- Carries the pivot of a sprung wheel arm under the floor plate of a 73 kg indoor robot.
- Datum: the plate's underside. The pivot axis lies 78 mm below it, across the robot.
- The arm ends in a tube of 20 mm outside diameter, 98 mm long over its bush flanges, which turns on a fixed 10 mm pin. It swings 4° up and 5.3° down.
- The plate has four M4 threads, 30 mm apart along the robot and 70 mm across it, centred over the pivot.
- The arm, with wheel and motor, must come off from below while the robot's housing stays on.
- Worst case, on a sill: 285 N on the wheel, 78 mm outboard of the pivot's middle, and 170 N of side thrust along the pin.
- 100 a year.

The pin needs support on both sides of the tube, so I bend one strip into a U: a web against the floor plate and two legs down to the pin. It is 4 mm S235, laser-cut, bent and zinc plated. The 10 mm pin holes are reamed in line after bending.

The legs stand 98.6 mm apart inside, which leaves 0.6 mm of play over the bush flanges. Side thrust falls on one leg. At the bend that gives 170 × 70 = 11,900 N mm on a section of 44 × 4²/6 = 117 mm³, or 101 MPa, under half of yield. In 3 mm it would be about 180 MPa.

The legs taper from 44 mm to 24 mm at the foot. Screws go up through 4.5 mm holes in the web. Their 7 mm heads pass the 20 mm tube with 1.5 mm to spare, so a key reaches them from below with the arm in place.

The model, in OpenSCAD:

```openscad
// Pivot hanger. z = 0 is the ground, 128 mm below the floor plate's underside; the pivot's middle lies at x = y = 0, with x along the robot.

$fn = 96;
eps = 0.01;

SIDES = [-1, 1];
CLEAR_M4 = 4.5;  // ISO 273 clearance holes

FLOOR_Z = 128;
PIVOT_Z = 50;
PIVOT_D = 10;
PIVOT_L = 96;
HANGER_SCREWS = [30, 70];
HANGER_T = 4;
HANGER_W = PIVOT_L + 10.6;
HANGER_Z = PIVOT_Z - 14;

half = [[12, HANGER_Z], [22, PIVOT_Z + 30], [22, FLOOR_Z]];

// Upright outline with its two top corners rounded.
module arch(w, z0, z1, r) {
    hull() {
        translate([-w / 2, z0])
            square([w, 1]);
        for (i = SIDES)
            translate([i * (w / 2 - r), z1 - r])
                circle(r);
    }
}

module folded(width) {
    rotate([90, 0, 90])
        linear_extrude(width, center = true)
            difference() {
                arch(HANGER_W, HANGER_Z, FLOOR_Z, 2 * HANGER_T);
                arch(HANGER_W - 2 * HANGER_T, HANGER_Z - eps, FLOOR_Z - HANGER_T, HANGER_T);
            }
}

// A side view (x, z), extruded along y.
module cross_slab(length) {
    rotate([90, 0, 0])
        linear_extrude(length, center = true)
            children();
}

module hanger() {
    difference() {
        intersection() {
            folded(44);
            cross_slab(HANGER_W + 2)
                polygon(concat(half, [for (i = [2:-1:0]) [-half[i][0], half[i][1]]]));
        }

        cross_slab(HANGER_W + 2)
            translate([0, PIVOT_Z])
                circle(d = PIVOT_D);

        for (i = SIDES, j = SIDES)
            translate([i * HANGER_SCREWS[0] / 2, j * HANGER_SCREWS[1] / 2, FLOOR_Z - 5])
                cylinder(d = CLEAR_M4, h = 5 + eps);
    }
}

hanger();
```
